Each end of a robot's two levelling rods swings on one of these.
- It passes through a 20 mm steel plate with a reamed 25 mm hole.
- On the plate's far side it carries, in order: a 1 mm shim (picked from 0.1 to 2 mm at assembly), an 8 mm spacer, a ball bearing 25 x 47 x 12, another 8 mm spacer and a second such bearing.
- A 6 mm washer with a countersunk M8 screw closes the stack and must clamp it to the plate.
- The rod's centre line is 28 mm from the plate's face, and the load is up to 4 kN with the arm moving.
- The rod must come off for service without disturbing the plate.
- 800 a year are needed.

Plate, shim, spacers and bearings add up to 20 + 1 + 16 + 24 = 61 mm. The shank is 59.5 mm long, so the washer meets the last bearing before it meets the pin, and the screw clamps the whole stack. With the thinnest shim, 0.1 mm, the stack is 60.1 mm and still longer than the shank.

The pin is a cantilever. 4 kN at 28 mm is 112 N m, and a solid 25 mm section takes that at 73 MPa, which is easy for C45. A 2 mm shim makes it 76 MPa. The M8 thread is 18 mm deep from the free end. Even its drilled core stops more than 17 mm short of the plate's face, so the most loaded section stays solid.

A 50 x 5 mm head bears on the back of the plate and takes the screw's pull. The pin is turned from bar. A 1 mm chamfer at the end leads it through the hole and the bearings.

CAD program (OpenSCAD, mm):

```openscad
// Rod pin. Z = 0 is the back of the plate, under the head; the plate's far face,
// from which the rod's centre line is measured, is at Z = 20.

$fn = 96;
eps = 0.01;

ROD_BEARING_BORE = 25;
ROD_BEARING_WIDTH = 12;
LINK_T = 20;
PIN_HEAD_D = 50;
PIN_HEAD_T = 5;
SPACER_L = 8;
SHIM_WIDTH = 1;  // DIN 988, picked from 0.1 to 2 so that the rod goes on its pins unbent
PIN_L = LINK_T + SHIM_WIDTH + 2 * SPACER_L + 2 * ROD_BEARING_WIDTH;

PIN_END = PIN_L - 1.5;  // short, so that its washer clamps the bearings and spacers
PIN_TAP = 18;
HEAD_CHAMFER = 1.5;
END_CHAMFER = 1;

// (radius, height) corners
ROD_PIN = [
    [0, -PIN_HEAD_T],
    [PIN_HEAD_D / 2 - HEAD_CHAMFER, -PIN_HEAD_T],
    [PIN_HEAD_D / 2, -PIN_HEAD_T + HEAD_CHAMFER],
    [PIN_HEAD_D / 2, 0],
    [ROD_BEARING_BORE / 2, 0],
    [ROD_BEARING_BORE / 2, PIN_END - END_CHAMFER],
    [ROD_BEARING_BORE / 2 - END_CHAMFER, PIN_END],
    [0, PIN_END]
];

// A flat-bottomed bore, down from Z = 0.
module sink(d, depth) {
    translate([0, 0, -depth])
        cylinder(d = d, h = depth + eps);
}

// A blind thread; its core hole runs on for three pitches.
module tapped(m, pitch, depth) {
    sink(m, depth);
    sink(round((m - pitch + 0.04) * 10) / 10, depth + 3 * pitch);
}

difference() {
    rotate_extrude()
        polygon(ROD_PIN);
    translate([0, 0, PIN_END])
        tapped(8, 1.25, PIN_TAP);
}
```
